A lifting carriage is an L of two 24 mm plates: a flat saddle and an upright at its rear edge. The corner needs a stiffener that also holds the lift drive in mesh.

Datum: the corner line where the saddle's top meets the upright's front. The saddle runs 330 mm forward, the upright 391.5 mm up. Weight and braking bring 10 kN m to the corner, shared with one other stiffener.

The drive's mounting plate is 20 mm thick and lies flat on the upright, with its side edge 16 mm from the stiffener. Its axis is 166.5 mm up. Teeth push the plate towards the stiffener with up to 13 kN. The fitter must be able to set its position finely and keep it there. Ten a year.

One triangular plate does both jobs: it ties saddle to upright, and two jacking screws through it bear on the drive plate's edge. It is S355, 12 mm thick, laser-cut to 270 × 280 mm, and the threads are made after welding.

Half of 10 kN m on the 268 mm edge along the upright gives 5,000,000 / (12 × 268² / 6) = 35 MPa. The inner corner is cut off by 12 mm to clear the weld between the two plates.

The two M10 threads lie 12 mm from the upright, so the screws meet the 20 mm edge near its middle. They sit 70 mm above and below the drive's axis, at 96.5 and 236.5 mm, so the plate can be squared as well as pushed. Each holds about 6.5 kN in 12 mm of thread. Medium threadlocker keeps them from turning once the plate is set.

The part in CadQuery (millimetres):

```python
"""Jacking gusset, drawn lying flat. The origin is on the corner line; x runs forward along the saddle, y up the upright."""

import cadquery as cq

RIB = 12
HEAVY = 25
GRIND = 0.5  # comes off each ground face
SLAB = HEAVY - 2 * GRIND  # slide plates, ground on both faces
PAD_BAR = 15
SEAT_T = 4.5
PAD = PAD_BAR + SEAT_T


def grid(xs, ys):
    return [(x, y) for x in xs for y in ys]


def row(count, pitch, middle=0):
    return [middle + (k - (count - 1) / 2) * pitch for k in range(count)]


BLOCK_H = 70
Z_RACK_X = 133
PINION = dict(module=4, teeth=25, face=40, hub=60, length=83)
PINION_R = PINION["module"] * PINION["teeth"] / 2
GIRDER_TOP = 4130
SADDLE_Z = GIRDER_TOP + PAD + BLOCK_H
SADDLE_TOP = SADDLE_Z + SLAB
Z_DRIVE = (Z_RACK_X + PINION_R, 4410)
GUSSET = (270, 280)
JACKS = grid([12], row(2, 140, Z_DRIVE[1] - SADDLE_TOP))  # two screws set and hold the lift's backlash


def gusset(width, height, drilled=()):
    """A stiffener with its corner sniped to clear the weld."""
    p = (
        cq.Workplane("XY")
        .polyline([(12, 0), (width, 0), (width, 20), (20, height), (0, height), (0, 12)])
        .close()
        .extrude(RIB)
    )
    for d, points in drilled:
        p = p.faces(">Z").workplane(origin=(0, 0, 0)).pushPoints(points).hole(d)
    return p


result = gusset(*GUSSET, [(10, JACKS)])
```
